Design the last gear of a small gearbox together with the shaft that carries the wheel. Distances run outward from the case's parting plane. The case supports it in a 6.5 mm bore from 8.0 to 10.0, and in a bore 2.98 mm wide at −1.35 that narrows by 0.5 degrees a side to −8. Between them a loose nylon gear turns on it from −1.2 to 5.35, its bore 3.10 mm at the outer end with the same taper.

A 9-tooth acetal pinion, module 0.5, 20 degrees, profile shift +0.3, lies 11.25 mm away from 5.0 to 7.85, and must be geared down 4:1. The wheel's socket is 5.35 mm round with flats 3.65 apart at its mouth, and narrows by 0.5 degrees a side from 10.8 to 17.5. A 2 mm tapping screw through the wheel reaches in to 13.0. Stall torque is 0.078 N m, and the wheel may carry 2.1 N at 19. Yearly need: 10,000, greased and used indoors.

One acetal moulding does for gear and shaft, so no joint has to carry the torque. Acetal slides well in plastic bores, though against an acetal pinion it depends on the grease.

Four to one needs 36 teeth. A shift of −0.3 balances the pinion's and keeps the 11.25 mm centre distance. At the 9 mm pitch radius the teeth see 78 / 9 = 8.7 N. Over a 2.1 mm face, with a form factor of 0.35, that is about 24 MPa, which acetal stands.

The journal is 6.4 mm. Beside it an 8.4 mm collar runs against the case wall with 0.15 mm of play. The stub tapers from 3.0 mm by 0.5 degrees a side, which is both its draft and the match to the two bores.

The wheel's end is 5.4 mm with flats 3.7 apart at its shoulder, at 10.3. It narrows at the socket's own 0.5 degrees a side, and so is 0.04 tight all along the socket. A 1.6 mm hole takes the screw. It runs 10.5 mm deep, past the screw's end, and so cores the thick journal too.

The model, in FreeCAD:

```python
"""Output gear."""

import math
import FreeCAD as App
import Part
from FreeCAD import Vector

FINE_DRAFT = 0.5
CASE_HALF = 9.2
CASE_WALL = 1.2
ROOM_HALF = CASE_HALF - CASE_WALL
MODULE, PRESSURE, BACKLASH = 0.5, 20, 0.09
OUTPUT_TEETH = 36
LAST_SHIFT = 0.3
END_PLAY = 0.15
OUTPUT_Z, OUTPUT_FACE = 5.5, 2.1
STUB_D, STUB_END, JOURNAL_D = 3, -4.5, 6.4
SHAFT_D, SHAFT_FLATS, SHAFT_SHOULDER, SHAFT_END = 5.4, 3.7, 10.3, 17.5
HUB_SCREW_D = 2


def tan(degrees):
    return math.tan(math.radians(degrees))


def polar(radius, angle):
    return Vector(radius * math.cos(angle), radius * math.sin(angle), 0)


def motor_section(diameter, flats, z, length):
    """Shaft with two flats, from z upward, drafted on all sides."""
    inset = length * tan(FINE_DRAFT)
    shaft = Part.makeCone(diameter / 2, diameter / 2 - inset, length, Vector(0, 0, z))
    shaft.rotate(Vector(0, 0, 0), Vector(0, 0, 1), 90)  # the seam goes where a flat is cut
    x, low, high = -(diameter + 1) / 2, flats / 2, flats / 2 - inset
    profile = Part.makePolygon([
        Vector(x, -low, z),
        Vector(x, low, z),
        Vector(x, high, z + length),
        Vector(x, -high, z + length),
        Vector(x, -low, z),
    ])
    return shaft.common(Part.Face(profile).extrude(Vector(diameter + 1, 0, 0)))


def drafted(diameter, length, top):
    """A moulded hole or pin, of this diameter at half its length. From z = top it narrows downward."""
    low, high = [(diameter + side * length * tan(FINE_DRAFT)) / 2 for side in (-1, 1)]
    return Part.makeCone(low, high, length, Vector(0, 0, top - length))


def stub_diameter(z):
    """The output gear's stub narrows toward its end."""
    return STUB_D - 2 * (OUTPUT_Z - z) * tan(FINE_DRAFT)


def tooth_angle(teeth, shift, radius):
    """Half the angle that an involute tooth spans at this radius."""
    involute = lambda a: math.tan(a) - a
    pitch, pressure = MODULE * teeth / 2, math.radians(PRESSURE)
    thick = MODULE * (math.pi / 2 + 2 * shift * math.tan(pressure)) - BACKLASH / 2
    return thick / (2 * pitch) + involute(pressure) - involute(math.acos(min(pitch * math.cos(pressure) / radius, 1)))


def spur(teeth, shift=0.0):
    """Spur gear with a tooth on +x."""
    pitch = MODULE * teeth / 2
    root, tip = pitch - MODULE * (1.25 - shift), pitch + MODULE * (1 + shift)
    start = max(pitch * math.cos(math.radians(PRESSURE)), root - 0.1)
    radii = (start, (start + tip) / 2, tip)
    foot = tooth_angle(teeth, shift, start)
    step = 2 * math.pi / teeth
    outline = []
    for i in range(teeth):
        turn = i * step
        flank = [polar(r, turn + tooth_angle(teeth, shift, r)) for r in radii]
        other = [polar(r, turn - tooth_angle(teeth, shift, r)) for r in radii]
        outline += [
            Part.LineSegment(polar(root, turn - foot), other[0]),
            Part.Arc(*other),
            Part.LineSegment(other[-1], flank[-1]),
            Part.Arc(*flank[::-1]),
            Part.LineSegment(flank[0], polar(root, turn + foot)),
            Part.Arc(polar(root, turn + foot), polar(root, turn + step / 2), polar(root, turn + step - foot)),
        ]
    return Part.Face(Part.Wire([curve.toShape() for curve in outline]))


gear = spur(OUTPUT_TEETH, -LAST_SHIFT).extrude(Vector(0, 0, OUTPUT_FACE))
gear.translate(Vector(0, 0, OUTPUT_Z))
web = Part.makeCylinder(7, OUTPUT_FACE / 3, Vector(0, 0, OUTPUT_Z + OUTPUT_FACE * 2 / 3))
gear = gear.cut(web)

base = Vector(0, 0, OUTPUT_Z)
stub = drafted(stub_diameter((OUTPUT_Z + STUB_END) / 2), OUTPUT_Z - STUB_END, OUTPUT_Z)
collar = Part.makeCylinder(JOURNAL_D / 2 + 1, ROOM_HALF - END_PLAY - OUTPUT_Z, base)  # thrust collar
journal = Part.makeCylinder(JOURNAL_D / 2, SHAFT_SHOULDER - OUTPUT_Z, base)
shaft = motor_section(SHAFT_D, SHAFT_FLATS, SHAFT_SHOULDER, SHAFT_END - SHAFT_SHOULDER)
gear = gear.fuse([collar, journal, stub, shaft]).removeSplitter()

ends = [
    e for e in gear.Edges
    if e.CenterOfMass.z > SHAFT_END - 0.01 or e.CenterOfMass.z < STUB_END + 0.01
]
gear = gear.makeChamfer(0.3, ends)
gear = gear.cut(drafted(0.8 * HUB_SCREW_D, SHAFT_END - ROOM_HALF + 1, SHAFT_END))

result = gear
Part.show(result)
```
